Centre sleeve of a small milling rotary table, with a Morse taper 3 socket for arbors. Heights are from the floor of the platter's recess, where it seats; the work face is at +30 mm.

- Platter: 48 mm H6 bore; 84 mm recess; four M6 holes on a 64 mm circle.
- Body: honed 48 mm bore, from -18 to -53 mm, in which it turns with 0.02 mm play.
- Under the bore, a loose 5 mm ring and a 12 mm nut, M30 x 1.5, draw the platter down; the machine table lies at -76 mm.
- Standing, 40 kg of work puts 400 N across the bore and 460 N on the nut.
- The bore is oiled each shift from the work face, through a 6 mm press-in oiler.
- Arbors are knocked in and out all day, among chips and cutting oil.
- 1,500 a year.

Arbors would bruise a soft socket, so the sleeve is turned from case-hardening steel 20MnCr5, hardened to 58 HRC and ground. The M30 thread stays soft.

The journal is 47.98 mm, for the 0.02 mm play. It ends 0.5 mm inside the body's bore, so the loose ring bears on the body and not on the journal's shoulder. The nose, 48.01 mm, is a transition fit in the platter and stops 0.5 mm below the work face. Between them a 78 x 10 mm flange takes four M6 screws, whose 6 mm heads clear the body by 2 mm. Grooves 3 mm wide on both sides of the flange let the grinding wheel run out.

The socket is 84 mm deep and opens into a 22 mm bore, so an arbor can be driven out from behind while the table stands. When it lies, the machine table is only 2 mm below the sleeve and blocks the bore: the table must be unbolted and lifted off before an arbor can be driven out. With arbors changed all day, that misses the brief. Arbors for the lying table must have a draw-off nut above the taper, over a loose 60 mm washer: it bears on the platter, clears the oiler by 0.5 mm, and the nut presses the arbor out from the front. The nut's pull is highest on the thread's end groove, where the wall is 2.9 mm: 460 N / 225 mm² = 2 MPa. An oil way runs down beside the socket and out into the journal.

The part in FreeCAD (millimetres):

```python
"""Spindle, the centre sleeve. Z is 0 at its threaded end and 74 at the floor of the platter's recess.

TABLE_Z, FACE_Z, REAR_Z and SPINDLE_Z count from the machine table, 2 mm below the threaded end.
"""

import FreeCAD as App
import Part
from FreeCAD import Vector
from math import cos, radians, sin, sqrt

TABLE_Z = 106
EDGE = 0.5
CLOSE = 0.02  # play off a ground journal in a honed or reamed bore
SNUG = 0.01  # oversize of the nose, for a transition fit in the platter's bore
PITCH = {4: 0.7, 5: 0.8, 6: 1, 8: 1.25, 10: 1.5, 15: 1, 30: 1.5}
CLEAR = {4: 4.5, 6: 6.6, 10: 11}
FACE_Z = 64
REAR_Z = 23
OILER = 6
OILER_SEAT = 7.5
OIL_WAY = 5
RECESS_DEEP = 12
SPINDLE_D, SPINDLE_Z, SPINDLE_M, TAIL_BORE = 48, 2, 30, 22
SPINDLE_L = TABLE_Z - EDGE - SPINDLE_Z
MT3_D, MT3_TAPER, MT3_L, MOUTH = 23.825, 0.0502, 84, 1.5
FLANGE_D, FLANGE_T, FLANGE_PCD, FLANGE_SCREWS, UNDERCUT, UNDERCUT_R = 78, 10, 64, 4, 3, 1
FLANGE_AT, JOURNAL_AT = FACE_Z + RECESS_DEEP - FLANGE_T - SPINDLE_Z, REAR_Z + EDGE - SPINDLE_Z
NOSE_OILER_R, NOSE_OILER_ANGLE, NOSE_OIL_L = 18.5, 10, 54


def polar(r, angle):
    return r * cos(radians(angle)), r * sin(radians(angle))


def circle_of(d, count):
    """Places on a bolt circle that straddles the X axis."""
    return [polar(d / 2, (k + 0.5) * 360 / count) for k in range(count)]


def step(d, z0, z1, c0=0, c1=0):
    """One diameter of a turned outline, with its chamfers (negative in a bore)."""
    return [(d - 2 * c0, z0)] * bool(c0) + [(d, z0 + abs(c0)), (d, z1 - abs(c1))] + [(d - 2 * c1, z1)] * bool(c1)


def turned(outside, inside):
    """Revolves what lies between two outlines of (diameter, z), both with z rising."""
    points = [Vector(d / 2, 0, z) for d, z in outside + inside[::-1]]
    section = Part.Face(Part.makePolygon(points + points[:1]))
    return section.revolve(Vector(0, 0, 0), Vector(0, 0, 1), 360)


def drilled(shape, d, depth, place, outward=Vector(0, 0, 1)):
    return shape.cut(Part.makeCylinder(d / 2, depth, place, outward * -1))


def relief(m):
    """Diameter and width of the groove that a thread ends in."""
    return m - 1.5 * PITCH[m], 2 * PITCH[m]


def grooved(shape, floor, top, z0, z1):
    """Cuts a (floor diameter, top diameter, from, to) groove."""
    return shape.cut(turned(step(top, z0, z1), step(floor, z0, z1)))


def stud_relief(m, z=0):
    """The groove of a thread that ends under a shoulder at z."""
    return relief(m)[0], m, z - relief(m)[1], z


def undercut(shape, floor, z):
    """Cuts a groove with round corners, centred on z."""
    r = UNDERCUT_R
    x0, x1 = floor / 2, floor / 2 + 4 * r
    z0, z1 = z - UNDERCUT / 2, z + UNDERCUT / 2
    m = r * (1 - sqrt(0.5))
    low_out, low_in = Vector(x1, 0, z0), Vector(x0 + r, 0, z0)
    floor_low, floor_high = Vector(x0, 0, z0 + r), Vector(x0, 0, z1 - r)
    high_in, high_out = Vector(x0 + r, 0, z1), Vector(x1, 0, z1)
    section = Part.Wire([
        Part.makeLine(low_out, low_in),
        Part.Arc(low_in, Vector(x0 + m, 0, z0 + m), floor_low).toShape(),
        Part.makeLine(floor_low, floor_high),
        Part.Arc(floor_high, Vector(x0 + m, 0, z1 - m), high_in).toShape(),
        Part.makeLine(high_in, high_out),
        Part.makeLine(high_out, low_out),
    ])
    return shape.cut(Part.Face(section).revolve(Vector(0, 0, 0), Vector(0, 0, 1), 360))


def socket_d(depth):
    return MT3_D - MT3_TAPER * depth


SPINDLE = (step(SPINDLE_M, 0, JOURNAL_AT, 1) + step(SPINDLE_D - CLOSE, JOURNAL_AT, FLANGE_AT, 1) + step(FLANGE_D, FLANGE_AT, FLANGE_AT + FLANGE_T, EDGE, EDGE)
           + step(SPINDLE_D + SNUG, FLANGE_AT + FLANGE_T, SPINDLE_L, 0, EDGE),
           step(TAIL_BORE, 0, SPINDLE_L - MT3_L, -EDGE) + [(socket_d(MT3_L), SPINDLE_L - MT3_L), (socket_d(MOUTH), SPINDLE_L - MOUTH), (MT3_D + 2 * MOUTH, SPINDLE_L)])
SPINDLE_NECKS = [(SPINDLE_D - 2 * UNDERCUT_R, z) for z in (FLANGE_AT - UNDERCUT / 2, FLANGE_AT + FLANGE_T + UNDERCUT / 2)]  # for the grinding wheel

spindle = turned(*SPINDLE)
spindle = grooved(spindle, *stud_relief(SPINDLE_M, JOURNAL_AT))
for neck in SPINDLE_NECKS:
    spindle = undercut(spindle, *neck)
for x, y in circle_of(FLANGE_PCD, FLANGE_SCREWS):
    spindle = drilled(spindle, CLEAR[6], SPINDLE_L, Vector(x, y, SPINDLE_L))

nose_oiler = Vector(*polar(NOSE_OILER_R, NOSE_OILER_ANGLE), SPINDLE_L)
spindle = drilled(spindle, OILER, OILER_SEAT, nose_oiler)
spindle = drilled(spindle, OIL_WAY, NOSE_OIL_L, nose_oiler)

# oil way to the journal
journal_oiler = Vector(*polar(SPINDLE_D / 2, NOSE_OILER_ANGLE), SPINDLE_L - NOSE_OIL_L + 2)
outward = Vector(*polar(1, NOSE_OILER_ANGLE), 0)
spindle = drilled(spindle, 3, SPINDLE_D / 2 - NOSE_OILER_R, journal_oiler, outward)

result = spindle.removeSplitter()
Part.show(result)
```
